A control box with its battery, about 4.5 kg, stands behind the column of a wheeled patient lift. This upright holds it on the frame's steel beam. Datum: the beam's rear face, level with its top.

- Two M6 bolts at heights −57 and −27 mm go forward into the beam, through spacers 18 mm long.
- The box's steel backplate has its front face 33 mm behind the beam. Two M5 screws with 9.5 mm heads hold it at heights 45 and 290 mm; they can only be driven from the beam's side.
- Clamp knobs slide past on both sides, which leaves 140 mm of width.
- Somebody may pull at the top of the box, 419 mm up, with 150 N.

It is wiped with disinfectant. 150 a year.

Spacers and backplate leave 15 mm of depth, so flat tube of 30 × 15 × 2 mm fits as it comes, in mild steel, sawn to 421 mm and powder-coated.

The pull bends it most at the upper M6 bolt: 150 × 0.446 = 67 N m. With the hole and the rounded corners taken off, the section modulus is about 545 mm³, so the stress is about 123 MPa, roughly half of the steel's yield.

The M6 holes go straight through both walls. Round each of these bolts a steel sleeve, 10 mm across and 11 mm long, stands inside the tube between the walls, so that tightening doesn't squeeze it flat. At the M5 screws the two walls differ: the front one has an 11 mm hole that lets head and key pass, and the rear one a 5.5 mm hole. The head then bears inside on the rear wall, so a short screw does and the tube isn't squeezed flat.

CAD program (OpenSCAD, mm):

```openscad
/* Post. x points to the rear and z up; the origin is the middle of its lower end, 25.5 mm behind the brief's datum and 71 mm below it.
POST_Z, POST_BOLTS and BOX_BOLTS are heights above the floor, where the datum is at 785. */

$fn = 96;

CLEARANCE_5 = 5.5;
CLEARANCE_6 = 6.6;
POST_D = 15;
POST_W = 30;
POST_WALL = 2;
POST_R = 3;
POST_Z = 714;
POST_L = 421;
POST_BOLTS = [728, 758];
BOX_BOLTS = [830, 1075];
eps = 0.01;

module rounded_rectangle(w, h, r) {
    offset(r = r) square([w - 2 * r, h - 2 * r], center = true);
}

module box_section(w, h, wall, r) {
    difference() {
        rounded_rectangle(w, h, r);
        rounded_rectangle(w - 2 * wall, h - 2 * wall, max(r - wall, 0.5));
    }
}

// Drills from the front face towards the rear, at a height above the floor.
module hole(z, d, depth) {
    translate([-POST_D / 2 - eps, 0, z - POST_Z])
        rotate([0, 90, 0])
            cylinder(d = d, h = depth + eps);
}

difference() {
    linear_extrude(POST_L) box_section(POST_D, POST_W, POST_WALL, POST_R);

    for (z = POST_BOLTS) hole(z, CLEARANCE_6, POST_D + eps);
    for (z = BOX_BOLTS) {
        hole(z, CLEARANCE_5, POST_D + eps);
        hole(z, 11, POST_WALL + 4);  // these screws' heads pass the front wall
    }
}
```
